Design the upright plate that closes the rear of a rail cart under its deck. It spans side skirts 2,480 mm apart outside and 328 mm high. From the middle of its top edge, seen from outside with right positive, it serves:
a control drawer centred 202 down, 670 x 160, its cover and screw heads 5.7 higher and the screw heads under its floor 3.7 lower, with 24.5 of slide each side and panel screws M6 at ±380 and 55 above and below; a drawbar mouth 140 wide, 20 to 80 down; a 22 mm brake handle at −330, 76 down; an obstacle sensor at −150, 72 down, with M4 screws 15 above and below, its lead, and a hood on M4 screws at ±39, 15 above and 18 below; a switch arm on M8 at −778, 195 down, locked by M8 102 lower, its lead at −819, 262 down; and 104 mm sounders behind it at ±1,000, 163 down. The frame's two main beams butt on its back and are welded to it, their outer faces at ±875. It bears no payload. Dusty hall; 60 a year.

With no payload to bear, the plate is sized by its threads and its handling. At 8 mm, S235 gives the M8 arm bolts 6 to 7 mm of thread and welds readily to skirts and deck. Laser cutting makes every opening in one pass; threaded holes are drilled and tapped afterwards.

The drawer's opening is 719 x 176 mm: the box with its slides, and 8 mm above and below. That leaves 34 mm of plate under the drawbar's mouth and 38 mm along the bottom edge, so mouth and drawer fit one above the other. The drawer's cover and screw heads take 5.7 of the 8 mm above the box, and the screw heads under its floor 3.7 of the 8 mm below, so it passes with 2.3 and 4.3 mm to spare.

The sounders need sound let out and cover against knocks. Each grille has two rings of four arc slots, 8 mm wide, round an 18 mm hole, 92 mm across in all. Both leads get 10 mm holes, and the handle a 22.3 mm hole. Four open 22 mm holes lie in a row 48 mm below the top edge. Their pitch of 600 mm puts the outer two at ±900, where they end 14 mm from the main beams' outer faces and leave room for a 5 mm fillet weld. At a pitch of 592 mm they would end only 2 mm from those faces, and the weld would run into them.

The part in build123d (millimetres):

```python
"""Rear plate."""

import math
from build123d import *

RAIL_H = 134
DECK_W = 2500
DECK_T = 12
DECK_H = 500
DECK_Z = RAIL_H + DECK_H
UNDER = DECK_Z - DECK_T
LIP, SKIRT_H, SKIRT_T = 10, 328, 8
SIDE_X = DECK_W / 2 - LIP
GRILLE_X, GRILLE_Z, GRILLE_RINGS, GRILLE_SLOT, GRILLE_BRIDGE, GRILLE_EYE = 1000, DECK_Z - 175, (24, 42), 8, 8, 18
PORT_D, PORT_PITCH, PORT_Z = 22, 600, DECK_Z - 60  # four open holes in each end plate; the outer two clear the main beams' welds
POCKET_R = 10
TOW_MOUTH = (140, 60)
FLANGE_T = 20
CLEARANCE = 50  # under the frame, above the rail
RELEASE_X = 330
CELL = (171, 151, 330)
POST_H = 20
LUG_D = 14
TRAY_T = 5
TRAY_Z = RAIL_H + CLEARANCE
CELL_TOP = TRAY_Z + TRAY_T + CELL[2]
CABLE_Z = CELL_TOP + POST_H + LUG_D / 2
HOOD_X = -150
HOOD_Z = DECK_Z - 84
HOOD_SCREWS = [(x, y) for x in (-39, 39) for y in (-18, 15)]
SENSOR_SCREW_Y = 15
LEAD_HOLE = 10
SMALL_SCREW = 4
ARM_X = -778
ARM_Z = DECK_Z - 207
ARM_BOLT = 8
ARM_BOLT_PITCH = 102
ARM_LEAD_AT = (-819, DECK_Z - 274)
BUTTON_HOLE = 22.3
CABINET_W = 670
CABINET_H = 160
CABINET_Z = 340
CABINET_PLAY = 8
SLIDE_T = 19.5
SLIDE_SHIM_T = 5  # shims of 1 to 9 behind each slide take up the welded runners' scatter of 3
PANEL_BOLT = 6
PANEL_SCREWS = [(x, z) for x in (-380, 380) for z in (-55, 55)]
CLEAR = {3: 3.4, 4: 4.5, 5: 5.5, 6: 6.6, 8: 9, 10: 11, 12: 13.5, 16: 17.5, 20: 22}  # clearance holes to ISO 273
BASE = (Align.CENTER, Align.CENTER, Align.MIN)
HANG = (Align.CENTER, Align.MAX)
BOTH = (-1, 1)


def rods(d, low, high, at=((0, 0),)):
    """Round bars along z, to add or to take away."""
    with BuildPart() as bars:
        with Locations(*[(x, y, low) for x, y in at]):
            Cylinder(d / 2, high - low, align=BASE)
    return bars.part


END_SCREWS = [(HOOD_X + x, HOOD_Z - UNDER + y) for x, y in HOOD_SCREWS]
SENSOR_SCREWS = [(HOOD_X, HOOD_Z - UNDER + e * SENSOR_SCREW_Y) for e in BOTH]
ARM_BOLTS = [(ARM_X, ARM_Z - UNDER - k * ARM_BOLT_PITCH) for k in (0, 1)]
CABINET_MIDDLE = CABINET_Z + CABINET_H / 2
RELEASE_HOLE = (-RELEASE_X, CABLE_Z - UNDER)
CABINET_BOLTS = [(x, CABINET_MIDDLE - UNDER + z) for x, z in PANEL_SCREWS]


def end_plate_outline():
    """What both end plates have: grilles, four holes, and the holes for sensor, hood and switch arm."""
    with BuildSketch() as grille:
        Circle(GRILLE_EYE / 2)
        for radius in GRILLE_RINGS:
            gap = math.degrees(math.asin((GRILLE_BRIDGE + GRILLE_SLOT) / 2 / radius))
            for start in range(0, 360, 90):
                with BuildLine(mode=Mode.PRIVATE):
                    arc = CenterArc((0, 0), radius, start + gap, 90 - 2 * gap)
                SlotArc(arc, GRILLE_SLOT)
    with BuildSketch() as outline:
        Rectangle(2 * SIDE_X, SKIRT_H, align=HANG)
        with Locations(*[(s * GRILLE_X, GRILLE_Z - UNDER) for s in BOTH]):
            add(grille.sketch, mode=Mode.SUBTRACT)
        with Locations((0, PORT_Z - UNDER)), GridLocations(PORT_PITCH, 0, 4, 1):
            Circle(PORT_D / 2, mode=Mode.SUBTRACT)
        for d, places in ((SMALL_SCREW, END_SCREWS), (CLEAR[SMALL_SCREW], SENSOR_SCREWS), (ARM_BOLT, ARM_BOLTS), (LEAD_HOLE, [(x, z - UNDER) for x, z in ((HOOD_X, HOOD_Z), ARM_LEAD_AT)])):
            with Locations(*places):
                Circle(d / 2, mode=Mode.SUBTRACT)
    return outline.sketch


with BuildPart() as plate:
    extrude(end_plate_outline(), amount=SKIRT_T)
    with BuildSketch():  # the cabinet slides in here, under the drawbar's mouth and the brake's release handle
        with Locations((0, CABINET_MIDDLE - UNDER)):
            RectangleRounded(CABINET_W + 2 * (SLIDE_T + SLIDE_SHIM_T), CABINET_H + 2 * CABINET_PLAY, CABINET_PLAY)
        with Locations((0, -FLANGE_T)):
            RectangleRounded(*TOW_MOUTH, POCKET_R, align=HANG)
        with Locations(RELEASE_HOLE):
            Circle(BUTTON_HOLE / 2)
    extrude(amount=SKIRT_T, mode=Mode.SUBTRACT)
    add(rods(PANEL_BOLT, 0, SKIRT_T, CABINET_BOLTS), mode=Mode.SUBTRACT)

result = plate.part
```
